Rear axle of a small toy, pushed in from one side through everything it carries. Positions run from the face that retains the free wheel.

- 0.2 to 8.2: free wheel, 3.2 mm bore, hub 7 mm across. The axle must keep it on.
- 23 to 57: the motor case, with 3.2 mm bearings at both ends.
- 40.2 to 47.7: pinion with a 2.96 mm hole, to be driven without slip.
- Up to 79.8: driven wheel, which runs free on the axle.
- 80 to 87: clutch with a 2.56 mm hole, also gripped. Its seat must not be spoiled, nor spoil the pinion's hole, on the way through.
- Loads: 28.5 N on each wheel, at 0.2 and 79.8, when a child leans on the toy; 30 N mm of torque.
- Damp hands, indoors. 100,000 a year.

Bending sets the diameter. Each wheel overhangs its bearing by 22.8 mm: 28.5 × 22.8 = 650 N mm. At 3 mm that gives 650 / 2.65 = 245 MPa; at 2.5 mm it would be 424 MPa, too much to ask of a low-carbon steel.

A head, 5.5 mm across and 1.2 mm thick, keeps the free wheel on, so that end needs no clip. Heading from wire forms it in a blow and wastes no metal, which is why I take a cold-heading steel. Plating guards it against damp.

Both driven seats are knurled. A rolled knurl stands about 0.15 mm over the shaft, so one on a 3 mm tip would ream out the pinion's hole as it passed. The last 7 mm or so is therefore reduced to 2.6 mm: its knurl, about 2.75 mm, goes through 2.96 mm freely. A short taper leads from one diameter to the other, and the end is chamfered by 0.4 mm.

CAD program (build123d, mm):

```python
"""Axle. The knurls on its two driven seats are not modelled: each seat is drawn smooth, at its diameter before rolling."""

from build123d import *

PLAY = 0.2  # running clearance of moulded pieces
LEAD = 0.3  # lead-in of holes and pegs
SHAFT_D = 3
SHAFT_END = 0.4
TRACK = 79.6
AXLE_HEAD = (5.5, 1.2)
TIP_D = 2.6
TIP_L = 7
TIP_STEP = 0.45
AXLE_L = TRACK + 2 * PLAY + TIP_L


def axle_profile():
    """From under the head, which keeps the idle wheel on, to the thinner tip."""
    r, tip, step = SHAFT_D / 2, TIP_D / 2, AXLE_L - TIP_L + LEAD
    return [(r, 0), (r, step - TIP_STEP), (tip, step), (tip, AXLE_L - SHAFT_END), (tip - SHAFT_END, AXLE_L), (0, AXLE_L)]


head, high = AXLE_HEAD[0] / 2, AXLE_HEAD[1]
with BuildPart() as axle:
    with BuildSketch(Plane.XZ) as section:
        Polygon((0, -high), (head, -high), (head, 0), *axle_profile(), align=None)
        fillet(section.vertices().sort_by_distance((head, -high))[0], SHAFT_END)
    revolve(axis=Axis.Z)

result = axle.part
```
